1,200 belt clamps a year, three per robot, all the same part please.

The belt is HTD 5M, 15 mm wide. Its teeth are at 5 mm pitch, 2 mm high and 2.8 mm wide at the root; the web between them is 1.8 mm thick. Its flat back lies against a flat aluminium face that we already have. That face has three 4.5 mm holes at 25 mm pitch, in a line 12.5 mm to one side of the belt's middle.

The clamp sits on the toothed side. From the belt's middle there are 12 mm of room on the side without holes and 17 mm on the other; along the belt there are 72 mm, and away from the teeth 20 mm.

In one place the ends of an open belt meet in the middle of the clamp, and each may pull with 758 N. The load reverses every cycle, and the belt must not creep or work out sideways.

Teeth must carry the pull, so the jaw has grooves to match the belt. At 70 mm long it takes fourteen, and where two belt ends meet, each has seven: 758 / 7 = 108 N a tooth.

The grooves are 3 mm wide and 2.2 mm deep, 0.2 mm more than the tooth each way. They run out through one side, so a 3 mm cutter enters freely. The jaw is milled from 6061-T6 bar and anodised.

A 2.5 mm lip and a 7 mm heel enclose the belt in a 17 mm pocket, so it can't wander out. They stand 1.6 mm above the land against a 1.8 mm web. When they seat on the flat face, the belt is squeezed by 0.2 mm, however hard the screws are drawn. Three M4 threads go through the heel. Only one side has screws, because the other has just 12 mm of room.

The part in CadQuery (millimetres):

```python
"""Belt jaw."""

import cadquery as cq

BELT_PITCH, BELT_BACK, BELT_LAND = 5, 1.2, 0.6  # HTD 5M, with steel cords; back and land from the pitch line
JAW_L, JAW_T, JAW_Y, JAW_BOLTS_X, JAW_BOLT_Y, GROOVE_W, GROOVE_DEEP = 70, 9, (-10.5, -8, 9, 16), (-25, 0, 25), 12.5, 3, 2.2  # y: lip, belt, heel
JAW_NIP = 0.2  # the belt's web is squeezed so much when lip and heel seat

BELT_WEB = BELT_BACK + BELT_LAND


def make_belt_jaw():
    """Grips fourteen teeth of a belt that runs along x over z = 0; lip and heel seat on the flat face behind the belt and shut the belt in."""
    edge, lip, heel, end = JAW_Y
    high = BELT_WEB - JAW_NIP
    channel = cq.Workplane("XY", origin=(0, lip, 0)).box(JAW_L, heel - lip, high, centered=(True, False, False))
    groove_y = (edge + heel) / 2 - GROOVE_W / 2
    return (
        cq.Workplane("XY", origin=(0, edge, -JAW_T))
        .box(JAW_L, end - edge, JAW_T + high, centered=(True, False, False))
        .cut(channel)
        .copyWorkplane(cq.Workplane("XY", origin=(0, groove_y, high)))
        .rarray(BELT_PITCH, 1, JAW_L // BELT_PITCH, 1)
        .slot2D(heel - edge + GROOVE_W, GROOVE_W, 90)
        .cutBlind(-(high + GROOVE_DEEP))
        .copyWorkplane(cq.Workplane("XY", origin=(0, JAW_BOLT_Y, high)))
        .pushPoints([(x, 0) for x in JAW_BOLTS_X])
        .hole(4)
    )


result = make_belt_jaw()
```
